On the back of a welding robot's turret rides a 300 mm wire spool, and this piece holds it up. Take as datum the point on the 6 mm steel foot plate where the piece stands. The spool's M10 spindle runs from right to left, 187 mm above that point and 33 mm behind it. A full spool pulls down with 200 N, 77.5 mm to the left. A 25 mm high bar that guides the wire conduit joins the right side about 117 mm up. The shop needs 200 a year; expect knocks and spatter.

The spindle lies behind the foot, so the simplest shape is a straight post that leans back by 10°: 190 mm along it gives 187 mm up and 33 mm back. I use S235 rectangular tube of 50 × 25 × 2.5 mm, with its wide side facing the spool to steady the hub.

The spool's overhang bends it by 200 × 77.5 = 15,500 N mm. With a section modulus of about 2,600 mm³ that is 6 MPa, and the lean and the weight itself add about 2. So there is plenty left for jolts and knocks.

The tube is sawn with a 10° mitre at the foot, so that it stands flat for welding, and is 236 mm long on its centre line, or 240.4 mm at its front edge. The spindle passes through a bush of S235, 18 mm outside, 11 mm inside and 25 mm long, with 46 mm of tube above its centre. Both walls are bored to 18 mm for it, and it is welded in and ground flush. The spool's rim then clears the foot plate by 37 mm.

Without the bush, the tube couldn't take the pull of the spindle's nut: at 20 N m an M10 pulls about 10 kN, and a 2.5 mm wall with nothing behind it starts to yield at about 2 kN. The bush carries the 10 kN on 159 mm², at about 63 MPa.

The model, in CadQuery, with tube and bush as one solid:

```python
"""Spool post, drawn upright: z runs up the tube from the middle of its foot, x forward and y to the left. Set with its mitred foot flat on the plate, it leans back by 10 degrees."""

import cadquery as cq

CLEAR = {3: 3.4, 4: 4.5, 5: 5.5, 6: 6.6, 8: 9, 10: 11, 12: 13.5, 16: 18}

POST_SECTION, POST_WALL, POST_LEAN, POST_LENGTH = (50, 25), 2.5, 10, 236
SPINDLE_HOLE = CLEAR[10]  # for the M10 spindle of the 300 mm spool
SPINDLE_HEIGHT = 190
SPINDLE_BUSH = 18  # outside diameter; welded into both walls and ground flush, it takes the pull of the spindle's nut

bore = (
    cq.Workplane("XY", origin=(0, 0, -10))
    .rect(POST_SECTION[0] - 2 * POST_WALL, POST_SECTION[1] - 2 * POST_WALL)
    .extrude(POST_LENGTH + 10)
    .edges("|Z")
    .fillet(POST_WALL)
)
mitre = (
    cq.Workplane("XY")
    .rect(2 * POST_SECTION[0], 2 * POST_SECTION[1])
    .extrude(-30)
    .rotate((0, 0, 0), (0, 1, 0), POST_LEAN)
)
spindle = cq.Workplane("XZ", origin=(0, POST_SECTION[1] / 2, SPINDLE_HEIGHT))

post = (
    cq.Workplane("XY", origin=(0, 0, -10))
    .rect(*POST_SECTION)
    .extrude(POST_LENGTH + 10)
    .edges("|Z")
    .fillet(2 * POST_WALL)
    .cut(bore)
    .cut(mitre)
    .union(spindle.circle(SPINDLE_BUSH / 2).extrude(POST_SECTION[1]))
    .cut(spindle.circle(SPINDLE_HOLE / 2).extrude(POST_SECTION[1]))
)

result = post
```
